Inside a laser head, this part holds the light sources and sends their beams down through one lens. Datum: the beam axis and the part's underside, in mm.

It sits in a heat sink's bore, 24.05 across and 30 deep, in thermal paste, and is clamped by set screws from behind at heights 7 and 25. Above the part the bore goes on at 20 across, which leaves room for wires and whatever stands out of the top. Two laser diodes of 5.5 W are to be used. Each has a flange 9 across and 1.5 thick, a can 6.8 across and 7.5 long, and its wires upward. Together they shed 14 W. A thermal cut-out, 13.5 × 5.4 × 2.4, must feel their temperature.

The lens is 10 across, in a barrel with an M16 × 1 thread 7 long that screws in from below. Both beams must reach it close together and burn one spot, and they need aligning with the diodes lit. Quantity per year: 2,000.

The diodes are wider than the beams should be apart, so the core has to hold mirrors as well. Two steering mirrors turn the beams inward, and a knife-edge mirror between them sends both down side by side.

I turn the body from C360 brass, 24 × 30 mm. It conducts well enough for 14 W and takes a fine thread and press seats cleanly.

The diodes sit 11 mm apart in the top. Their seats are 8.98 mm for a 9 mm flange, a light press that carries the heat, with 2 mm of brass between them. The cut-out has a 6 mm pocket, 1.6 mm from both seats.

Below an 11 mm roof, a bench 7 mm high is milled open to the front. A tool can reach the steering mirrors there while the diodes burn, and UV glue then fixes them. The beams leave by a 7 mm hole. Underneath, the M16 thread is 8 mm deep, so the barrel's shoulder seats first.

The model, in CadQuery:

```python
"""Diode core. Under the diodes lies a bench that is open to the front. There two steering mirrors turn the beams inward, and a knife-edge mirror sends them down side by side.
Each steering mirror is turned and tilted in its bed of UV glue, with the diodes lit, until both beams burn one spot; then the glue is cured."""

import cadquery as cq

LEAD_IN = 0.4
CORE_D = 24
CORE_LENGTH = 30
CORE_ROOF = 11
LENS_ROOM = (15, 10)
EXIT_HOLE = (7, 12.5)
DIODE_PITCH, DIODE_D, DIODE_FLANGE, DIODE_CAN_D, DIODE_CAN, BEAM_HOLE = 11, 9, 1.5, 6.8, 7.5, 4  # TO-5 can
BENCH = 7
MIRROR_HEIGHT = 5
MIRROR_BED = 0.1
CUT_OUT_POCKET = (6, 9)
CUT_OUT_AT = (0, -7.2)
BARREL_THREAD_D = 16
BARREL_THREAD = 7
DIODE_SEAT_D, DIODE_SUNK = DIODE_D - 0.02, 0.3
CAN_HOLE = (DIODE_CAN_D + 0.2, DIODE_SUNK + DIODE_FLANGE + DIODE_CAN + 0.5)
CORE_THREAD = BARREL_THREAD + 1
DIODES = [(s * DIODE_PITCH / 2, 0) for s in (-1, 1)]
ROOF_Z = CORE_LENGTH - CORE_ROOF
BENCH_Y = MIRROR_HEIGHT / 2 + MIRROR_BED

core = cq.Workplane("XY").circle(CORE_D / 2).extrude(CORE_LENGTH).edges("%CIRCLE").chamfer(LEAD_IN)
for d, depth in (LENS_ROOM, EXIT_HOLE):
    core = core.cut(cq.Workplane("XY").circle(d / 2).extrude(depth))
core = core.cut(cq.Workplane("XY").circle(BARREL_THREAD_D / 2).extrude(CORE_THREAD))  # M16 x 1
core = core.cut(
    cq.Workplane("XY")
    .box(CORE_D, CORE_D, BENCH, centered=(True, False, False))
    .translate((0, BENCH_Y - CORE_D, ROOF_Z - BENCH))
)
core = (
    core.faces(">Z").workplane(origin=(0, 0, CORE_LENGTH))
    .pushPoints(DIODES)
    .cskHole(DIODE_SEAT_D, DIODE_SEAT_D + 2 * DIODE_SUNK, 90, depth=DIODE_SUNK + DIODE_FLANGE)
    .pushPoints(DIODES).circle(CAN_HOLE[0] / 2).cutBlind(-CAN_HOLE[1])
    .pushPoints(DIODES).circle(BEAM_HOLE / 2).cutBlind(-CORE_ROOF)
    .pushPoints([CUT_OUT_AT]).circle(CUT_OUT_POCKET[0] / 2).cutBlind(-CUT_OUT_POCKET[1])
)

result = core
```
